Please design the housing of a guided air cylinder, 60 mm long between two end caps. Measure x from its rear face, y from the middle, z from the underside.

- Piston: 20 mm polyurethane seals, axis y 0, z 17; 10 bar, proof 15. Cap spigots of 19.95 mm enter both ends.
- Guide bushes at y ±29, z 18.5, 14 mm long: 18 mm outside from x 11, 20 mm outside at the front. Side loads reach 139 N per bush.
- Cap screws, M4, both ends: (y, z) = (35, 4.5), (35, 31.5), (±15, 17). Dowels, 4 mm: front (-35, 31), rear (-24, 31).
- Machine: M6 on top at x 25 and 45, y ±15, or M4 screws from below; M5 on the +y side at x 20 and 40, z 4.5 and 31.5. Both faces use 9 mm centring sleeves: on top at x 45, y ±15, on the side at x 20 and 40, z 18.
- Two 8 mm T-slot switches above the piston.

Room is 95 x 40 mm. We need 1,500 a year.

The switch slots run the full length and are undercut, which suits an extrusion: 1,500 bodies use about 90 m of 6063-T6 profile a year. The three bores come roughed out in the same section, 83 x 36 mm.

The piston runs directly in the aluminium. The bore is honed, hard enough after anodising, and polished last for the seals. Both ends have a 30° lead-in. The piston bore's thinnest walls, under the slots and beside the mounting holes, are 2.5 mm; at 15 bar they see 1.5 x 10/2.5 = 6 MPa.

Both bushes of a guide must line up, so their seats are bored from the front in one set-up, to a 0.02 mm position zone. The smaller rear bush passes the 20 mm seat and an 18.6 mm passage untouched, then meets its own seat and shoulder. The front seat is 0.3 mm deeper than its bush, so no bush can hold the cap off.

The M6 holes continue as 5 mm holes to counterbores below, which take the M4 through screws.

The model, in CadQuery:

```python
"""Body."""

import math
import cadquery as cq

BORE = 20
PISTON_Z = 17  # the bore lies low, clear of the sensor slots
GUIDE_Y = 29
GUIDE_Z = 18.5
HONED_D = BORE + 0.04  # honed to Ra 0.2; anodising closes it to 20 H8, and it is polished back to Ra 0.4 or finer
CORE = {4: 3.3, 5: 4.2, 6: 5.0, 8: 6.8}
DRILL_POINT = 140
LEAD_IN = 0.3
EDGE = 0.3
SEAT_D = 9  # H7, for the series' centring sleeves
SEAT_DEPTH = 2.1
SEAT_LEAD = 0.2
WIDTH = 83
HEIGHT = 36
BODY_L = 60
CORNER_R = 1
PROFILE_R = 0.4
SLOT_Y = 4.1  # T-slots for proximity switches of the 8 mm slot type
SLOT_MOUTH = 5.4
SLOT_W = 6.8
SLOT_DEPTH = 6.5
SLOT_LIP = 2.4
RIB_DROP = 1
BAND_Y = 28  # relief bands over the guide bores
BAND_W = 10
BAND_DEPTH = 0.3
NOTCH_W = 16
CHANNEL_DEPTH = 1  # along the underside
BORE_LEAD = 0.8  # 30 degree lead-in for the seals
GUIDE_CORE_D = 17  # as extruded
BUSH_PASS_D = 18.6  # lets the rear bush through to its seat
REAR_BUSH_X = 11  # the extended rod still fills the rear bush
MOUNT_THREAD = 6
MOUNT_X = (25, 45)
MOUNT_Y = 15
MOUNT_TAP = 12
MOUNT_SINK_D = 9  # for M4 through screws from below
MOUNT_SINK_DEPTH = 7
SIDE_THREAD = 5  # mounting face on the far side
SIDE_X = (20, 40)
SIDE_Z = (4.5, 31.5)
SIDE_TAP = 8
SIDE_DRILL = 10.5
CAP_SCREW = 4
CAP_SCREW_TAP = 8.5
CAP_SCREW_DRILL = 9.7
CORNER_SCREW_Y = 35
CORNER_SCREW_Z = (4.5, 31.5)
INNER_SCREW_Y = 15
DOWEL_AT = {1: (-35, 31), -1: (-24, 31)}  # front, rear: unlike, so that each cap fits one end only
DOWEL_DEPTH = 6
DOWEL_SEAT_D = 3.98  # reamed for a press fit
DOWEL_PILOT_D = 3.8
DOWEL_PILOT_DEPTH = 7
FRONT_BUSH_D = 20  # guide bushes: oil-soaked sintered bronze, ISO 2795
REAR_BUSH_D = 18  # smaller, so that it passes the front seat without touching it
GUIDE_BUSH_L = 14
FRONT_SEAT_DEPTH = GUIDE_BUSH_L + 0.3  # so that no bush holds the cap off the body
GUIDES = [(-GUIDE_Y, GUIDE_Z), (GUIDE_Y, GUIDE_Z)]
CORNER_SCREWS = [(CORNER_SCREW_Y, z) for z in CORNER_SCREW_Z]
INNER_SCREWS = [(-INNER_SCREW_Y, PISTON_Z), (INNER_SCREW_Y, PISTON_Z)]
CAP_SCREWS = CORNER_SCREWS + INNER_SCREWS


def tan(degrees):
    return math.tan(math.radians(degrees))


def point_length(d):
    """Length of a drill's cone."""
    return d / 2 / tan(DRILL_POINT / 2)


def stepped_hole(*corners):
    """The room of a hole under z = 0, from its corners (diameter, depth)."""
    floor = [(0, corners[-1][1])] if corners[-1][0] else []
    points = [(d / 2, -depth) for d, depth in [(0, 0), *corners, *floor]]
    return cq.Workplane("XZ").polyline(points).close().revolve(360, (0, 0, 0), (0, 1, 0))


def drill(part, plane, spots, *corners):
    """The part with a stepped hole at each spot of a plane."""
    room = stepped_hole(*corners).val()
    return part.copyWorkplane(cq.Workplane(plane)).pushPoints(spots).cutEach(lambda loc: room.moved(loc), True)


def mouth(d, at=0, lead=LEAD_IN):
    """Corners of a chamfered mouth."""
    return [(d + 2 * lead, at), (d, at + lead)]


def funnel(d, at=0, lead=BORE_LEAD):
    """Corners of a 30 degree lead-in for a seal or a press fit."""
    return [(d + 2 * lead * tan(30), at), (d, at + lead)]


def drilled(d, depth):
    """Corners of a drilled hole's end."""
    return [(d, depth), (0, depth + point_length(d))]


def seat():
    """Corners of a centring seat."""
    return [*mouth(SEAT_D, lead=SEAT_LEAD), (SEAT_D, SEAT_DEPTH)]


def tapped(size, thread, depth, at=0, lead=LEAD_IN):
    """Corners of a blind tapped hole that begins at a depth."""
    return [*mouth(size, at, lead), (size, thread), (CORE[size], thread), *drilled(CORE[size], depth)]


def bars(w, h, spots):
    """Bars along the whole body, centred on the spots (y, z)."""
    return cq.Workplane("YZ").pushPoints(spots).rect(w, h).extrude(BODY_L)


def rounded_bars(w, h, r, spots):
    """Bars with rounded long edges."""
    return bars(w, h, spots).edges("|X").fillet(r)


def extrusion():
    """The extrusion, with its slots, bands and channel."""
    rib_and_mouths = cq.selectors.BoxSelector(
        (0, -NOTCH_W / 2, HEIGHT - SLOT_LIP / 2), (BODY_L, NOTCH_W / 2, HEIGHT + 1)
    )
    slot_z = HEIGHT - (SLOT_DEPTH + SLOT_LIP) / 2
    return (
        rounded_bars(WIDTH, HEIGHT, CORNER_R, [(0, HEIGHT / 2)])
        .cut(bars(SLOT_MOUTH, 2 * SLOT_LIP, [(-SLOT_Y, HEIGHT), (SLOT_Y, HEIGHT)]))
        .cut(rounded_bars(SLOT_W, SLOT_DEPTH - SLOT_LIP, PROFILE_R, [(-SLOT_Y, slot_z), (SLOT_Y, slot_z)]))
        .cut(bars(2 * SLOT_Y, 2 * RIB_DROP, [(0, HEIGHT)]))
        .edges("|X").edges(rib_and_mouths).fillet(PROFILE_R)
        .cut(bars(BAND_W, 2 * BAND_DEPTH, [(-BAND_Y, HEIGHT), (BAND_Y, HEIGHT)]))
        .cut(rounded_bars(NOTCH_W, 2 * CHANNEL_DEPTH, PROFILE_R, [(0, 0)]))
    )


def rounded_block():
    """The housing's plain section, with the edges of both ends broken."""
    block = rounded_bars(WIDTH, HEIGHT, CORNER_R, [(0, HEIGHT / 2)])
    return block.faces("<X or >X").edges().chamfer(EDGE)


REAR_SEAT_LEAD = (BUSH_PASS_D - REAR_BUSH_D) / 2 / tan(30)  # takes up the whole step

front = cq.Plane((BODY_L, 0, 0), (0, 1, 0), (1, 0, 0))
top_face = cq.Plane((0, 0, HEIGHT), (1, 0, 0), (0, 0, 1))
underside = cq.Plane((0, 0, 0), (1, 0, 0), (0, 0, -1))
far_side = cq.Plane((0, WIDTH / 2, 0), (0, 0, 1), (0, 1, 0))  # its spots are (z, x)

body = extrusion().intersect(rounded_block())

# Cylinder bore, with a lead-in at each end
flare = HONED_D + 2 * BORE_LEAD * tan(30)
body = drill(
    body, front, [(0, PISTON_Z)],
    (flare, 0), (HONED_D, BORE_LEAD), (HONED_D, BODY_L - BORE_LEAD), (flare, BODY_L),
)

# Guide bores, stepped from the front: each bush has its own seat, H7, with a lead-in and a shoulder
shoulder = BODY_L - REAR_BUSH_X
front_seat = [*funnel(FRONT_BUSH_D), (FRONT_BUSH_D, FRONT_SEAT_DEPTH), (BUSH_PASS_D, FRONT_SEAT_DEPTH)]
rear_seat = [*funnel(REAR_BUSH_D, shoulder - GUIDE_BUSH_L, REAR_SEAT_LEAD), (REAR_BUSH_D, shoulder), (GUIDE_CORE_D, shoulder)]
body = drill(body, front, GUIDES, *front_seat, *rear_seat, (GUIDE_CORE_D, BODY_L))

# Cap screws and dowel in both ends
for x, way in ((0, -1), (BODY_L, 1)):
    end = cq.Plane((x, 0, 0), (0, way, 0), (way, 0, 0))
    screws = [(way * y, z) for y, z in CAP_SCREWS]
    body = drill(body, end, screws, *tapped(CAP_SCREW, CAP_SCREW_TAP, CAP_SCREW_DRILL))
    dowel_y, dowel_z = DOWEL_AT[way]
    body = drill(
        body, end, [(way * dowel_y, dowel_z)],
        *mouth(DOWEL_SEAT_D), (DOWEL_SEAT_D, DOWEL_DEPTH),
        (DOWEL_PILOT_D, DOWEL_DEPTH), *drilled(DOWEL_PILOT_D, DOWEL_PILOT_DEPTH),
    )

# Mounting holes: tapped from above, the front pair under centring seats, counterbored from below
core = CORE[MOUNT_THREAD]
for x, top in zip(MOUNT_X, (mouth(MOUNT_THREAD), seat() + mouth(MOUNT_THREAD, SEAT_DEPTH))):
    body = drill(
        body, top_face, [(x, -MOUNT_Y), (x, MOUNT_Y)],
        *top, (MOUNT_THREAD, MOUNT_TAP), (core, MOUNT_TAP), (core, HEIGHT),
    )
body = drill(
    body, underside, [(x, y) for x in MOUNT_X for y in (-MOUNT_Y, MOUNT_Y)],
    *mouth(MOUNT_SINK_D), (MOUNT_SINK_D, MOUNT_SINK_DEPTH),
)

# Second mounting face on the far side
body = drill(body, far_side, [(z, x) for x in SIDE_X for z in SIDE_Z], *tapped(SIDE_THREAD, SIDE_TAP, SIDE_DRILL))
body = drill(body, far_side, [(HEIGHT / 2, x) for x in SIDE_X], *seat())

result = body
```
